- Two mast posts carry bent sensor tubes on their outer sides. This part gives the tube clamps a seat in front of the post.
- Post: welded S235 tube, 114.3 mm square, corner radius 9.5 mm.
- Datum: the post's front face, and the floor. Clamp centres lie 25.7 mm forward at 960 mm height, and 65.7 mm forward at 992 mm.
- Each clamp has a foot 30 mm wide and 42 mm high, stands 33 mm tall, and has two M6 × 40 screws 13 mm above and below its centre.
- One post takes both clamps; the other takes only the lower one. One pattern should serve both.
- Load: a light tube and a 40 g sensor on each clamp, in a dry hall.
- Ten pieces a year.

Both clamps sit forward of the post, so the seat has to reach out from the post's side. A flat S235 plate of 130 × 80 mm does it: 44 mm overlaps the post for the weld and 86 mm stands out in front. Both clamp feet rest fully on it, with at least 3 mm to spare.

It is 7.94 mm thick. The M6 × 40 screws pass 33 mm of clamp and enter 7 mm, more than their own diameter, without coming out behind.

The outline is laser-cut with 6 mm corners, and the four M6 threads are tapped before welding. They go right through, so the same piece works on either post; one of them leaves two threads unused.

CAD program (OpenSCAD, mm):

```openscad
/*
Clamp pad.

Drawn flat, with the origin in the middle of one face: x points forward from the post, y up, z through the thickness.
SENSOR_SEATS and CLAMP_PAD_AT give x from a line 130.7 mm in front of the post's front face, and the height above the floor.
*/

$fn = 96;
eps = 0.01;

FIRM = 7.94;
CLAMP_SCREWS = 26;
SENSOR_SEATS = [[-105, 960], [-65, 992]];
CLAMP_PAD = [130, 80];
CLAMP_PAD_AT = [-110, 976];

CLAMP_PAD_HOLES = [for (seat = SENSOR_SEATS, v = [-CLAMP_SCREWS / 2, CLAMP_SCREWS / 2])
    seat - CLAMP_PAD_AT + [0, v]];


// Holes through a flat piece.
module through(d, points, thickness) {
    for (p = points)
        translate([p[0], p[1], -eps])
            cylinder(d = d, h = thickness + 2 * eps);
}


module rectangular_plate(size, thickness, r = 3) {
    linear_extrude(thickness)
        offset(r = r)
            square([size[0] - 2 * r, size[1] - 2 * r], center = true);
}


difference() {
    rectangular_plate(CLAMP_PAD, FIRM, r = 6);
    through(6, CLAMP_PAD_HOLES, FIRM);
}
```
